We need the inner half of a small gearbox, holding motor and gear train in line; 2,000 a year. Datum: x along the box to the rear, y up from the axles, z inward from the box's outer face.

- The other half ends at z = 6.5. It has screw pilots for 2.2 mm screws at (−28, 12.5), (0, −4.7) and (39, 11), and a 1.65 mm slot at (−39, 11). A foam pad on it presses the motor into this part.
- 3 mm axles at (±31, 0) end at z = 16.2. Their gears' hubs end at z = 9 and must thrust on this part, with up to 50 N.
- 2 mm pins at (±7.2, 2.4) and (±17.2, 2.4) end at z = 11.2.
- A fifth pin at (0, 5) ends at z = 21.2. It carries a 10.8 mm worm wheel, with its middle at z = 16.55 and its hub's end at 18.05.
- The motor is 20.1 × 15.1 × 25 mm. Its axis is at y = 12.55, z = 16.55, and its front at x = 6.5. It has a 6.15 mm front bearing and a 10 mm rear one, with tags beside it. The worm on its shaft is 5.8 mm across and reaches from x = 4.3 to −3.2.

A deck lies above y = 22.7.

The worm's mesh depends on the motor's place, so one moulding locates both motor and pins. It is ABS with 1.2 mm walls, and everything drops in from the open side.

A round-bottomed cradle leaves the motor 0.1 mm at each end at its floor. A fork 6.2 mm wide takes the front bearing and sets the distance to the worm wheel. A 10.1 mm slot guides the rear bearing and stays open as the way out for the tags. A hood covers worm and wheel.

The four short pins sit in straight 2 mm seats 4.7 mm deep, which hold them square. The long pin's seat is drawn out by 0.2 mm along the box; its flanks still fix the height that the worm needs.

Axle bores of 3.2 mm run from z = 9.15 to 15.3, so 0.9 mm of axle stands out. Their inner faces take the 50 N at about 5 MPa. A 1.55 mm peg and three 2.4 mm screw holes match the other half.

CAD program (CadQuery, mm):

```python
"""Left cover. Inner half of the left gearbox, with the motor's pocket toward the rear."""

import math
import cadquery as cq

DRAFT, BORE_DRAFT, SHUT_OFF = 1, 0.6, 3
LEAD_IN = 0.3
DECK_Z = 45.5
FLANGE_HOLE_DROP = 11
WHEEL_D = 44
WHEELBASE = 62
AXLE_D = 3
AXLE_Z = WHEEL_D / 2
BOX_L, BOX_T, SEAM, WALL = 84, 13, 6.5, 1.2
BOX_TOP, BOX_BOTTOM, NOSE_TOP, NOSE_BOTTOM = 21.8, -6, 15.5, 0.5
CHIN, BROW, CORNER_R, EDGE_R = 7, 4, 2, 0.5
STEP_X = 3  # where the top steps up over the motor
MOUNT_Y = DECK_Z - FLANGE_HOLE_DROP - AXLE_Z
BOSS_D = 4.6
CLEAR_D = 2.4
CLOSING_SCREWS = FRONT_BOSS, LOW_BOSS, REAR_BOSS = (-28, MOUNT_Y), (0, -4.7), (39, 11)
PEG_AT, BULGE_D = (-39, 11), 4.9  # the bottom wall bulges round the low boss
POST_D, PEG_D, PEG_L = 2.8, 1.55, 2.5
BEARING_D, BEARING_OUT, RUN = 5.2, 2.3, 0.2  # the axles run in greased plain bores, at 0.5 MPa and 0.016 m/s
MODULE = 0.5
WORM_MODULE = 0.4
WORM_PLAY = 0.05
WHEEL_TEETH, PINION_TEETH, IDLER_TEETH, AXLE_TEETH, PINION_SHIFT = 25, 10, 20, 36, 0.3
GEAR_Z = 2.8
GEAR_LAND = 0.25
END_FLOAT = 0.15
AXLE_HUB_L = 6.2
WORM_WHEEL_W = 2.5
PIN_D = 2
PIN_Z = 1.2
SHORT_PIN = 10
LONG_PIN = 20
PIN_BOSS_D = 4.2
CLUSTER_TRAVEL = 0.2
WORM_PITCH_D = 5
CLUSTER_Y, IDLER_Y = 5, 2.4
MOTOR_D = 20.1
MOTOR_L = 25
MOTOR_NOSE_D = 6.15
MOTOR_X = 6.5
MOTOR_Y = CLUSTER_Y + (WHEEL_TEETH * WORM_MODULE + WORM_PITCH_D) / 2 + WORM_PLAY
MOTOR_Z = SEAM + MOTOR_D / 2
CRADLE_W, CRADLE_R = 2 * (BOX_TOP - WALL - MOTOR_Y), 0.4  # its corners clear the can's square rear edges
HOOD_R, HOOD_TOP, HOOD_Z = 5.9, 16.4, 20.8
CAN_PLAY, SEAT_PLAY = 0.1, 0.05  # a side round the can; across the nose's seat, which sets the worm's mesh
SEAT_Y, SEAT_Z = 8.2, 14
TAIL_SLOT_W, TAIL_SLOT_L = 10.1, 2.2  # wide at the motor's axis


def centres(teeth_a, teeth_b, shift=0.0):
    return MODULE * ((teeth_a + teeth_b) / 2 + shift)


AXLE_X = WHEELBASE / 2
INNER_IDLER_X = math.sqrt(centres(PINION_TEETH, IDLER_TEETH, PINION_SHIFT) ** 2 - (CLUSTER_Y - IDLER_Y) ** 2)
OUTER_IDLER_X = AXLE_X - math.sqrt(centres(AXLE_TEETH, IDLER_TEETH) ** 2 - IDLER_Y ** 2)
CLUSTER_AT = (0, CLUSTER_Y)
IDLERS_AT = [(x, IDLER_Y) for x in (-OUTER_IDLER_X, -INNER_IDLER_X, INNER_IDLER_X, OUTER_IDLER_X)]
AXLES_AT = [(-AXLE_X, 0), (AXLE_X, 0)]


def box_outline(inset=0.0):
    """The left gearbox's side outline at the seam: high over the motor, low ahead of it so that leads pass under the deck."""
    end, foot, low = BOX_L / 2, BOX_L / 2 - CHIN, HOOD_TOP + WALL
    points = [(-foot, BOX_BOTTOM), (foot, BOX_BOTTOM), (end, NOSE_BOTTOM), (end, NOSE_TOP), (foot, BOX_TOP), (STEP_X, BOX_TOP),
              (STEP_X - (BOX_TOP - low), low), (BROW - end, low), (-end, NOSE_TOP), (-end, NOSE_BOTTOM)]
    wire = cq.Wire.makePolygon([cq.Vector(x, y, SEAM) for x, y in points], close=True)
    wire = wire.fillet2D(CORNER_R, wire.Vertices())
    outline = cq.Workplane("XY", origin=(0, 0, SEAM)).newObject([wire]).toPending()
    return outline.offset2D(-inset) if inset else outline


def box_shell(z_face, inset=0.0):
    """One half's drafted body from the seam to that face, or with inset its room."""
    return box_outline(inset).extrude(z_face - SEAM, taper=DRAFT).faces(">Z").edges().fillet(EDGE_R)


def copies(solid, points):
    """That solid at each of the points."""
    return cq.Workplane("XY").pushPoints(points).eachpoint(lambda loc: solid.moved(loc))


def posts(points, diameter, z_free, z_root):
    """Drafted round bosses, with that diameter at their free ends."""
    root = diameter / 2 + abs(z_root - z_free) * math.tan(math.radians(DRAFT))
    way = math.copysign(1, z_root - z_free)
    cone = cq.Solid.makeCone(diameter / 2, root, abs(z_root - z_free), cq.Vector(0, 0, z_free), cq.Vector(0, 0, way))
    return copies(cone, points)


def bores(points, diameter, z_mouth, z_end, lead_in=LEAD_IN, draft=0.0):
    """Cored holes with a lead-in of that length at their mouths. Draft widens them toward the mouth."""
    depth = z_end - z_mouth
    r = diameter / 2 + (depth - lead_in) * math.tan(math.radians(draft))
    mouth = [(r + min(lead_in, LEAD_IN), 0), (r, lead_in)] if lead_in else [(r, 0)]
    core = (
        cq.Workplane("XZ", origin=(0, 0, z_mouth))
        .polyline([(0, 0), *mouth, (diameter / 2, depth), (0, depth)])
        .close()
        .revolve(360, (0, 0, 0), (0, 1, 0))
    )
    return copies(core.val(), points)


def slotted_bore(at, width, travel, z_mouth, z_end, draft=0.0):
    """A cored hole with a lead-in, drawn out along the box by travel. Draft widens it toward the mouth."""
    depth = z_end - z_mouth
    mouth = width + 2 * depth * math.tan(math.radians(draft))
    plane = cq.Workplane("XY", origin=(*at, z_mouth))
    slot = plane.slot2D(travel + mouth, mouth).extrude(depth, taper=draft)
    ease = mouth + 2 * LEAD_IN
    lead = cq.Workplane("XY", origin=(*at, z_mouth)).slot2D(travel + ease, ease).extrude(LEAD_IN, taper=45)
    return slot.union(lead)


def new_edges(body, *parts):
    """The edges of the body where its parts meet, which none of the parts has by itself."""
    old = cq.Compound.makeCompound([edge for part in parts for edge in part.edges().vals()])
    return body.edges().filter(lambda e: cq.Vertex.makeVertex(*e.positionAt(0.5).toTuple()).distance(old) > 1e-4)


def motor_cradle(grow=0.0):
    """The motor's round-bottomed room, or with grow its outside. The rear end of the bottom stays square, for the motor's end cap bears there."""
    ease = CAN_PLAY + MOTOR_D * math.tan(math.radians(DRAFT))
    r, middle = MOTOR_D / 2 + CAN_PLAY + grow, MOTOR_X + MOTOR_L / 2
    can = (
        cq.Workplane("YZ", origin=(0, MOTOR_Y, MOTOR_Z - CAN_PLAY))
        .moveTo(-r, 0)
        .threePointArc((0, r), (r, 0))
        .lineTo(r, -MOTOR_D)
        .lineTo(-r, -MOTOR_D)
        .close()
        .extrude(BOX_L)
    )
    return (
        cq.Workplane("XY", origin=(middle, MOTOR_Y, SEAM))
        .rect(MOTOR_L + 2 * (ease + grow), CRADLE_W + 2 * grow)
        .extrude(MOTOR_D + 2 * WALL, taper=DRAFT)
        .intersect(can)
        .edges("not <Z")
        .filter(lambda e: not (e.geomType() == "ELLIPSE" and e.Center().x > middle))
        .fillet(CRADLE_R + grow)
    )


def worm_hood(grow=0.0):
    """The room of the worm and its wheel, which runs into the cradle, or with grow its outside."""
    r, top, floor, back = HOOD_R + grow, HOOD_TOP + grow, MOTOR_Y - CRADLE_W / 2 - grow, MOTOR_X + MOTOR_L / 2
    outline = (
        cq.Workplane("XY")
        .workplane(offset=SEAM)
        .moveTo(-r, CLUSTER_Y)
        .threePointArc((0, CLUSTER_Y - r), (math.sqrt(r ** 2 - (CLUSTER_Y - floor) ** 2), floor))
        .lineTo(back, floor)
        .lineTo(back, top)
        .lineTo(-r, top)
        .close()
        .val()
    )
    for corner, radius in (((-r, top), 1 + grow), ((r, floor), EDGE_R + WALL - grow)):
        vertex = cq.Workplane(obj=outline).vertices(cq.selectors.NearestToPointSelector((*corner, SEAM)))
        outline = outline.fillet2D(radius, vertex.vals())
    return (
        cq.Workplane("XY", origin=(0, 0, SEAM))
        .newObject([outline])
        .toPending()
        .extrude(HOOD_Z - SEAM + grow, taper=DRAFT)
        .faces(">Z")
        .edges()
        .fillet(EDGE_R + grow)
    )


def motor_pocket():
    """The outside of cradle and hood, blended into each other."""
    cradle, hood = motor_cradle(WALL), worm_hood(WALL)
    return new_edges(cradle.union(hood), cradle, hood).filter(lambda e: e.Center().z > BOX_T).fillet(EDGE_R)


def root_blend(pocket, outside):
    """The radius between the pocket and the cover's face; it runs out where the two share the top wall."""
    block = cq.Workplane("XY", origin=(0, 0, SEAM)).box(BOX_L, BOX_L, BOX_T - SEAM, centered=(True, True, False))
    over_face = outside.faces(">Z").wires().toPending().extrude(2 * EDGE_R, combine=False, taper=30)
    return (
        new_edges(block.union(pocket), block, pocket)
        .filter(lambda e: abs(e.Center().z - BOX_T) < EDGE_R)
        .fillet(EDGE_R)
        .intersect(over_face)
    )


def nose_seat():
    """The fork that takes the motor's front bearing."""
    half = (MOTOR_NOSE_D + SEAT_PLAY) / 2
    mouth = half + (MOTOR_Z - SEAT_Z) * math.tan(math.radians(DRAFT))
    axis_z = MOTOR_Z + CAN_PLAY
    gap = (
        cq.Workplane("YZ", origin=(0, MOTOR_Y, 0))
        .moveTo(-half, axis_z)
        .threePointArc((0, axis_z + half), (half, axis_z))
        .lineTo(mouth, SEAT_Z + LEAD_IN)
        .lineTo(mouth + LEAD_IN, SEAT_Z)
        .lineTo(-mouth - LEAD_IN, SEAT_Z)
        .lineTo(-mouth, SEAT_Z + LEAD_IN)
        .close()
        .extrude(MOTOR_X, both=True)
    )
    return (
        cq.Workplane("XY", origin=(MOTOR_X - LEAD_IN - WALL, SEAT_Y, SEAT_Z))
        .rect(WALL, HOOD_TOP + WALL / 4 - SEAT_Y, centered=False)
        .extrude(HOOD_Z + WALL / 2 - SEAT_Z, taper=-BORE_DRAFT)
        .cut(gap)
    )


def tail_slot():
    """The guide of the motor's rear bearing and the way for its tags, which stays as a window; it leans all round, since the core shuts on the cavity there."""
    width = TAIL_SLOT_W + 2 * (MOTOR_Z - SEAM) * math.tan(math.radians(SHUT_OFF))
    return (
        cq.Workplane("XY", origin=(MOTOR_X + MOTOR_L, MOTOR_Y, SEAM))
        .rect(2 * (TAIL_SLOT_L + LEAD_IN * 2), width)
        .extrude(MOTOR_D - 1.5, taper=SHUT_OFF)
        .edges("not <Z")
        .fillet(EDGE_R)
    )


outside, inside = box_shell(BOX_T), box_shell(BOX_T - WALL, WALL)
pocket = motor_pocket()
blend = root_blend(pocket, outside)
root_z = BOX_T - WALL / 2
axle_thrust = GEAR_Z + AXLE_HUB_L + END_FLOAT
cluster_thrust = MOTOR_Z + WORM_WHEEL_W / 2 + GEAR_LAND + END_FLOAT
peg_web = BOX_L / 2 - WALL * 0.75 + PEG_AT[0]
peg_post = (
    cq.Workplane("XY", origin=(*PEG_AT, SEAM))
    .moveTo(-peg_web, -POST_D / 2)
    .lineTo(0, -POST_D / 2)
    .threePointArc((POST_D / 2, 0), (0, POST_D / 2))
    .lineTo(-peg_web, POST_D / 2)
    .close()
    .extrude(root_z - SEAM, taper=-DRAFT)
)
cover = (
    outside.union(pocket)
    .union(blend)
    .union(posts([LOW_BOSS], BULGE_D, BOX_T, SEAM))
    .cut(inside)
    .union(posts(CLOSING_SCREWS, BOSS_D, SEAM, root_z))
    .union(posts(IDLERS_AT, PIN_BOSS_D, SEAM, root_z))
    .union(peg_post)
    .union(posts([PEG_AT], PEG_D, SEAM - PEG_L, SEAM))
    .union(posts(AXLES_AT, BEARING_D, axle_thrust, root_z))
    .union(posts(AXLES_AT, BEARING_D, BOX_T + BEARING_OUT, root_z))
    .cut(motor_cradle())
    .cut(worm_hood())
    .cut(tail_slot())
    .union(nose_seat())
    .union(posts([CLUSTER_AT], PIN_BOSS_D, cluster_thrust, HOOD_Z + WALL / 2))
    .cut(bores(CLOSING_SCREWS, CLEAR_D, SEAM, BOX_T, 0, BORE_DRAFT))
    .cut(bores(IDLERS_AT, PIN_D, SEAM, PIN_Z + SHORT_PIN))
    .cut(slotted_bore(CLUSTER_AT, PIN_D, CLUSTER_TRAVEL, cluster_thrust, PIN_Z + LONG_PIN, BORE_DRAFT))
    .cut(bores(AXLES_AT, AXLE_D + RUN, axle_thrust, BOX_T + BEARING_OUT))
)

result = cover
```
